Plastic tape 11 mm wide and up to 0.25 mm thick, held taut across the edge, has to be parted at the end of each stroke of a hand tying tool, up to 2,000 times a day. The cutter stands against a flat post 11 mm wide on two M2 screws 5.2 mm apart, with its tips 12.1 mm above their axes, and it enters a gap 3.5 mm wide in the moving jaw, where up to 0.5 mm of tape also passes in front of it. Users change it in the field with a small screwdriver and must not have to set its height; sap and dew reach it, and the tools need 60,000 a year.

A straight edge would meet the whole width of the tape at once. Five teeth, 1.3 mm high at 2.48 mm pitch, pierce it first and then cut along their flanks, which keeps the force down. At 12.4 mm wide the blade reaches 0.7 mm past the tape on each side.

It is 420 stainless, 0.5 mm thick, so it resists sap and fits the gap with the tape beside it. It is blanked soft, hardened to 52 HRC, and then both flanks of every tooth are ground from one face, at 20 degrees along the stroke, which makes an edge of 28 degrees measured square to it. The other face stays flat against the post.

Two slots, 2.2 mm wide, are open at the bottom. The blade is pushed down until their ends sit on the screws, which fixes the height. For a change the screws are only loosened.

The model, in FreeCAD:

```python
"""Blade. A flat blade with its tips on the x axis. It is pushed down until its open slots seat on the screws."""

from math import cos, radians, sin

import FreeCAD as App
import Part
from FreeCAD import Vector

BLADE_SCREWS = (-2.6, 2.6)
BLADE_SCREW_Z = -13
BLADE_T, BLADE_W, BLADE_TOP, BLADE_L, TEETH, TOOTH_H = 0.5, 12.4, -0.9, 14.5, 5, 1.3  # BLADE_TOP and BLADE_SCREW_Z are heights on the tool; the tips stand 12.1 above the screws
BLADE_BEVEL, BLADE_LAND = 20, 0.02  # along the stroke


def teeth():
    return [(BLADE_W / 2 - k * BLADE_W / TEETH / 2, -TOOTH_H * (1 - k % 2)) for k in range(2 * TEETH + 1)]


def prism(profile, z, stroke):
    points = [Vector(x, y, z) for x, y in profile]
    return Part.Face(Part.makePolygon(points + points[:1])).extrude(stroke)


ground = True

rise = BLADE_T - BLADE_LAND
blade = prism(teeth() + [(-BLADE_W / 2, -BLADE_L), (BLADE_W / 2, -BLADE_L)], 0, Vector(0, 0, BLADE_T))
corners = [
    e for e in blade.Edges
    if abs(e.Length - BLADE_T) < 1e-6 and abs(e.CenterOfMass.y + BLADE_L) < 1e-6
]
blade = blade.makeFillet(1, corners)

slot_reach = BLADE_SCREW_Z - BLADE_TOP - 0.1 + BLADE_L
slots = []
for x in BLADE_SCREWS:
    r = 2.2 / 2
    top, bottom = -BLADE_L + slot_reach, -BLADE_L - slot_reach
    left, right = Vector(x - r, top, 0), Vector(x + r, top, 0)
    arc = Part.Arc(right, Vector(x, top + r, 0), left).toShape()
    sides = Part.makePolygon([left, Vector(x - r, bottom, 0), Vector(x + r, bottom, 0), right])
    slots.append(Part.Face(Part.Wire([arc] + sides.Edges)).extrude(Vector(0, 0, BLADE_T)))
blade = blade.cut(slots)

if ground:  # a ribbed wheel bevels both flanks of every tooth
    profile = teeth() + [(-BLADE_W / 2, 5), (BLADE_W / 2, 5)]
    stroke = Vector(0, -cos(radians(BLADE_BEVEL)), sin(radians(BLADE_BEVEL))) * (2 * rise / sin(radians(BLADE_BEVEL)))
    wheel = prism(profile, BLADE_LAND, stroke)
    blade = blade.cut(wheel)

result = blade
Part.show(result)
```
